- Needed: 6 a year, one in each wheel hub of a competition robot.
- The wheel turns on two ball bearings, 10 x 26 x 8 mm, round a fixed M10 bolt. This piece keeps their inner rings apart while the bolt clamps them.
- Measured from the inner face of the first bearing, the second bearing's inner face is at 42 mm.
- The inner rings are 15.1 mm across at their faces. Nothing that stands still may touch the outer rings.
- Around it is the hub's bore, 22.5 mm, which turns.
- Clamping force of the bolt: take 10 kN.
- The finished wheel is slid onto the bolt, with both bearings already pressed in and this piece out of reach.

The sleeve is a strut between two bearing rings, and it must not drop out of line before the bolt arrives. Its ends are 15 mm across, so they press on the inner rings only. Its length of 42 mm sets the bearings' spacing.

Loose in a 22.5 mm bore, a plain 15 mm sleeve would sag by almost 4 mm and block the bolt. A collar 22 mm across and 4 mm wide at mid-length holds it within 0.25 mm of the axis. The 10.2 mm bore opens to 11 mm at both mouths, which guides the bolt's tip over what is left.

The mouths are also the weakest section: 10,000 / (π/4 x (15² - 11²)) = 122 MPa, well below the 276 MPa yield of 6061-T6. I turn it from 22 mm bar, so the bar's own skin is the collar, and drill it from both ends.

CAD program (build123d, mm):

```python
"""Axle sleeve. Its collar keeps it on the axis of the hub's bore until the bolt is through."""

from build123d import *

AXLE_HOLE = 10.2
LEAD_IN = 0.4
SPACER_D = 15
HUB_L = 58
AXLE_BEARING = (10, 26, 8)  # 6000
AXLE_COLLAR_D = 22


def turned(profile):
    """The half section (radius, z) of a round piece, ready to revolve about z."""
    return Plane.XZ * Face(Wire.make_polygon(profile))


def mirrored(half, length):
    """The profile of a round piece from that of its first half."""
    return half + [(r, length - z) for r, z in reversed(half)]


AXLE_SLEEVE_L = HUB_L - 2 * AXLE_BEARING[2]
AXLE_SLEEVE_OUTSIDE = mirrored([(SPACER_D / 2, 0), (SPACER_D / 2, AXLE_SLEEVE_L / 2 - 2), (AXLE_COLLAR_D / 2, AXLE_SLEEVE_L / 2 - 2)], AXLE_SLEEVE_L)
AXLE_MOUTH = AXLE_HOLE + 2 * LEAD_IN

with BuildPart() as piece:
    revolve(turned(AXLE_SLEEVE_OUTSIDE + mirrored([(AXLE_MOUTH / 2, 0), (AXLE_HOLE / 2, LEAD_IN)], AXLE_SLEEVE_L)[::-1]), Axis.Z)

result = piece.part
```
